In a laboratory shaker, this part leads air from the finned heat sink under the orbiting platform to a rear fan. Measure from the fan's axis at its front face, seen from the platform.

- Fan: 60 mm square, 25 mm deep, 57 mm bore, four 4.3 mm through holes on a 50 mm square. This part must also hold it (60 g) against the 1.5 mm rear wall, drilled to match.
- Sink: air passages 114 mm wide, 0.5 to 26.9 mm above the axis, ending 28 mm ahead. It circles horizontally with a 1.5 mm radius and mustn't touch.
- Mains: a sleeved live wire runs down 2 mm behind the face; tie it 40.5 mm right, 10 below. Screen the switch terminals (50 to 58 right, 16 up) from the platform.

Room: 39 mm below, 42 above, 75 each side. The sink can reach 80 °C. We build 2,000 a year.

The fan is round and the fins form a wide, low slot above its axis, so the duct changes from a 54 mm throat to a mouth of 111 × 30 mm inside. A sloping ramp closes the throat's lower part; without it the fan would draw air from under the fins.

The orbiting sink comes within 28 - 1.5 = 26.5 mm, so a length of 25 mm leaves 1.5 mm.

It is injection moulded in PC-ABS V0, which stands the 80 °C and is flame retardant beside mains wiring. The throat narrows away from the fan and the flare opens toward the sink, so the mould needs no slides. Walls are about 2 mm.

Tapping screws of 4.2 × 38 mm pass through wall and fan, hold both, and enter four 13 mm bosses by 38 - 25 - 1.5 = 11.5 mm.

A slotted lug on the flange takes the live wire's tie, and the flare's side screens the switch terminals.

The part in CadQuery (millimetres):

```python
"""Duct."""

import cadquery as cq

TAP_PILOT = 3.3
FAN_HOLES = 50
DUCT_L, DUCT_WALL, DUCT_FLANGE, DUCT_THROAT, DUCT_BOSS = 25, 2, (64, 60), 54, (8, 13)  # it ends 1.5 behind the sink's orbit
DUCT_MOUTH, DUCT_MOUTH_Y, DUCT_LUG = (117, 34), 13, (37, -10)  # the lug takes the tie of the live wire


def duct_flare(wider=0, z=0, lean=-0.6):
    """From the flange to the mouth; lean is what its height gains on the way."""
    root, mouth = DUCT_FLANGE[0], DUCT_MOUTH[0]
    width, height = root + (mouth - root) * z / DUCT_L, DUCT_MOUTH[1] - 2.3 * z
    return (
        cq.Workplane("XY", origin=(0, DUCT_MOUTH_Y, z))
        .rect(width + 2 * wider, height)
        .workplane(offset=DUCT_L - z)
        .rect(mouth + 2 * wider, height + lean)
        .loft(ruled=True)
    )


def duct_throat(wall=0):
    """Round, as the fan is; a ramp closes what lies under the fins."""
    r, length = DUCT_THROAT / 2 + wall, DUCT_L - DUCT_WALL + wall
    y = DUCT_MOUTH_Y - DUCT_MOUTH[1] / 2 + 2.3 - wall * 0.3
    ramp = (
        cq.Workplane("YZ")
        .polyline([(y + 1.7, length + 1), (y - 1.7 * (length + 1), -1), (y - 1.7 * (length + 1), length + 1)])
        .close()
        .extrude(2 * r, both=True)
    )
    return cq.Workplane(obj=cq.Solid.makeCone(r, r - 0.5, length)).cut(ramp)


def make_duct():
    """z = 0 lies on the fan, and z points to the sink. It also stands between the mains wires and the platform."""
    lug = cq.Workplane().center(*DUCT_LUG).rect(13, 10).extrude(DUCT_WALL).edges("|Z").fillet(1)
    slot = cq.Workplane().center(*DUCT_LUG).rect(3, 5).extrude(DUCT_WALL)

    boss = cq.Solid.makeCone(DUCT_BOSS[0] / 2 + 0.15, DUCT_BOSS[0] / 2, DUCT_BOSS[1])
    pilot = cq.Solid.makeCone(TAP_PILOT / 2 + 0.08, TAP_PILOT / 2 - 0.08, DUCT_BOSS[1])
    holes = cq.Workplane().rarray(FAN_HOLES, FAN_HOLES, 2, 2)

    return (
        cq.Workplane()
        .rect(*DUCT_FLANGE)
        .extrude(DUCT_WALL)
        .union(lug)
        .cut(slot)
        .union(duct_flare())
        .union(duct_throat(DUCT_WALL))
        .cut(duct_flare(-1.45 * DUCT_WALL, DUCT_WALL, 0.6))
        .cut(duct_throat())
        .union(holes.eachpoint(lambda loc: boss.moved(loc)))
        .cut(holes.eachpoint(lambda loc: pilot.moved(loc)))
    )


result = make_duct()
```
